- Carries a swivel castor at the tail of a rocker under a 200 kg factory robot.
- Datum: the castor's swivel axis, x outward, y aft.
- Below: castor plate 64 × 64 × 4 mm, with holes for M6 at x ±24, y ±24.
- Above: the rocker, a 9.5 mm steel plate on edge, its faces at x = −40.4 and −30.9. It runs from y = −37 to 36, and its lower edge will be cut to suit your top face.
- Load: up to 800 N upward from the wheel, which trails 24 mm from the axis in any direction.
- Room: a chassis web stands at y = −42, and the rocker tilts ±2.2°.
- Dry indoor floors; 200 a year.

The shelf is a short cantilever from the rocker. The worst case is the wheel trailing straight outward, which puts 800 N at 48 mm from the inner row of castor holes: 38 N·m. I take 7.94 mm mild steel, 72 mm wide. Less two 6 mm holes, that section sees about 61 MPa, against a yield of 235 MPa.

Mild steel also welds directly to the rocker. The plate runs 6.6 mm past the rocker's inner face, so there is a ledge for a weld on both sides. Its front edge stays 6 mm clear of the chassis web.

The four M6 holes are tapped right through. The castor is then screwed on from below, with no nuts to hold beside the rocker. The outline is a plain laser-cut rectangle, 83 × 72 mm with 5 mm corners, and the shelf is powder coated together with its rocker after welding.

The part in build123d (millimetres):

```python
"""Caster shelf. About the castor's axis, x outward."""

import math
from build123d import *

PITCH = {1.6: 0.35, 2: 0.4, 2.5: 0.45, 3: 0.5, 4: 0.7, 5: 0.8, 6: 1, 8: 1.25}
CORE = {1.6: 1.25, 2: 1.6, 2.5: 2.05, 3: 2.5, 4: 3.3, 5: 4.2, 6: 5, 8: 6.8}
CUT = Mode.SUBTRACT
XY = Plane.XY
XZ = Plane.XZ


def loop(corners):
    """A closed wire through corners (x, y) or (x, y, radius)."""
    points, runs = [Vector(c[0], c[1]) for c in corners], []
    for k, (p, corner) in enumerate(zip(points, corners)):
        radius = corner[2] if len(corner) > 2 else 0
        if not radius:
            runs.append((p,))
            continue
        a, b = (points[k - 1] - p).normalized(), (points[(k + 1) % len(points)] - p).normalized()
        half = math.acos(a.dot(b)) / 2
        reach = radius / math.tan(half)
        runs.append((p + a * reach, p + (a + b).normalized() * (radius / math.sin(half) - radius), p + b * reach))
    edges = []
    for run, following in zip(runs, runs[1:] + runs[:1]):
        if len(run) == 3:
            edges.append(Edge.make_three_point_arc(*run))
        if (following[0] - run[-1]).length > 1e-6:
            edges.append(Edge.make_line(run[-1], following[0]))
    return Wire(edges)


def outline(corners):
    return Face(loop(corners))


def oblong(x0, x1, y0, y1, radius=0):
    return [(x0, y0, radius), (x1, y0, radius), (x1, y1, radius), (x0, y1, radius)]


def four(x, y, at=(0, 0)):
    return [(at[0] + sx * x, at[1] + sy * y) for sx in (-1, 1) for sy in (-1, 1)]


def pad(sketch, start, end, plane=XY, mode=Mode.ADD):
    """Extrudes a face, or a list of corners, between two heights above a plane."""
    face = sketch if not isinstance(sketch, list) else outline(sketch)
    extrude(plane.offset(start) * face, amount=end - start, dir=plane.z_dir, mode=mode)


def seats(plane, height, spots, side=1):
    """Places on a face at that height, with z out of the metal: along the plane's normal, or against it for side -1."""
    return [plane.location * Pos(x, y, height) * Rot(0 if side > 0 else 180, 0, 0) for x, y in spots]


def drilled(places, *steps):
    """Holes of steps (diameter, depth), or (diameter, depth, diameter at that depth) for a cone."""
    profile, top = [(0, 0)], 0
    for d, depth, *cone in steps:
        for point in ((d / 2, -top), ((cone[0] if cone else d) / 2, -depth)):
            if point != profile[-1]:
                profile.append(point)
        top = depth
    drill = Solid.revolve(XZ * outline(profile + [(0, -top)]), 360, Axis.Z)
    add([drill.moved(p) for p in places], mode=CUT)


def tapped(places, m, depth, through=False):
    drilled(places, (m, depth), *([] if through else [(CORE[m], depth + 2 * PITCH[m])]))


WEB_X = 180
CASTER_AT = (222, 292)
CASTER_BOLTS = four(24, 24)
CASTER_SHELF_T = 7.94

with BuildPart() as shelf:
    pad(oblong(WEB_X - 5 - CASTER_AT[0], 36, -36, 36, 5), 0, CASTER_SHELF_T)
    tapped(seats(XY, CASTER_SHELF_T, CASTER_BOLTS), 6, CASTER_SHELF_T, through=True)

result = shelf.part
```
